The flat roof of a benchtop laboratory machine carries pumps and controllers of about 14 kg, on rubber feet. From the middle of its upper face (x right, y rear), it rests on two frame plates, 12 mm thick, at x = ±456, and on two bars, 12 mm wide, that run between them at y = ±110. Hood panels end at y = ±272. Plastic end caps cover everything beyond x = ±445, inside which there is room to x = ±540; each has four bosses that stand on the roof at x = ±470, y = ±185 and ±228, and is held from below by 3.5 mm tapping screws. Bundles of hoses and cables up to 25 mm thick pass down at (-300, 200) and (380, 195). Spills and wiping are daily events. 80 a year.

The roof spans wide but is held on four lines, so a 2 mm sheet of 5052 is enough if its free edges are stiff. It is laser-cut, and the front and rear edges are bent down to 23 mm. They clear the hood panels by 4 mm. From a plain flat face, the daily spills would run down through this gap, and under the end caps over the sheet's ends, onto the drives and the deck below. So the roof has a kerb all round: a silicone strip 8 mm wide and 4 mm high, glued to the upper face with its outer edges at x = ±442 and y = ±264. That is 3 mm inside the end caps, and just where the bends begin. The strip is a piece of its own, so the model shows the sheet alone; it is glued on after coating, and its joints are sealed with the same silicone adhesive. A large spill must still be wiped up at once, because the grommets' collars stand only 2 mm high: on a level roof, the kerb holds 868 x 512 x 2 mm, or 0.9 litres, before they are flooded. Powder coating stands the wiping.

The sheet is 956 mm long, so it reaches 8 mm past the middles of the end caps' bosses. Eight 4 mm holes let the tapping screws up into them. Four M4 screws hold the tray to the frame plates at y = ±220; they lie under the end caps and are hidden once these are on.

Two 29 mm holes take rubber grommets with 25 mm bores, so that the hoses don't rub on a cut edge.

The model, in FreeCAD:

```python
"""Roof tray. The origin lies on the bench, 924 mm below the middle of the tray's upper face."""

import FreeCAD as App
import Part
from FreeCAD import Vector

BOTH = (-1, 1)
CLEARANCE = {2: 2.4, 2.5: 2.9, 2.9: 3.4, 3: 3.4, 3.5: 4, 4: 4.5, 4.2: 4.8, 5: 5.5, 6: 6.6, 12: 13.5}  # ISO 273 medium

ROOF_HOLE = (29, 25)

BEND_R = 2
HOOD_T = 2
CROSS_X = 450
CROSS_T = 12
CROSS_TOP = 922
ROOF_Z, ROOF_Y = CROSS_TOP + HOOD_T, 268
ROOF_X = 478
ROOF_HOLES = [(-300, 200), (380, 195)]  # tubes and cables of the roof units
ROOF_SCREWS = [(s * (CROSS_X + CROSS_T / 2), y) for s in BOTH for y in (-220, 220)]
HOOD_END_SCREWS = [(s * (ROOF_X - 8), y) for s in BOTH for y in (-228, -185, 185, 228)]


def drill(points, d):
    """Cutters for holes through the top sheet."""
    return [Part.makeCylinder(d / 2, HOOD_T, Vector(x, y, CROSS_TOP)) for x, y in points]


def folded(y, z, bottom, t, r=BEND_R):
    """A bent sheet with its outer faces at ±y and z, and inner bend radius r."""
    profile = [
        (-y, bottom), (-y, z), (y, z), (y, bottom),
        (y - t, bottom), (y - t, z - t), (t - y, z - t), (t - y, bottom),
    ]
    points = [Vector(-ROOF_X, a, b) for a, b in profile]
    sheet = Part.Face(Part.makePolygon(points + points[:1])).extrude(Vector(2 * ROOF_X, 0, 0))
    for height, radius in ((z, r + t), (z - t, r)):
        bends = [
            e for e in sheet.Edges
            if abs(e.Length - 2 * ROOF_X) < 1e-3 and abs(e.CenterOfMass.z - height) < 1e-3
        ]
        sheet = sheet.makeFillet(radius, bends)
    return sheet


tray = folded(ROOF_Y, ROOF_Z, ROOF_Z - HOOD_T / 2 - 22, HOOD_T)
tray = tray.cut(
    drill(ROOF_SCREWS, CLEARANCE[4])
    + drill(HOOD_END_SCREWS, CLEARANCE[3.5])
    + drill(ROOF_HOLES, ROOF_HOLE[0])
)

# The silicone kerb, 8 wide and 4 high, is glued on after coating: outer edges at x = ±442 and y = ±264
result = tray
Part.show(result)
```
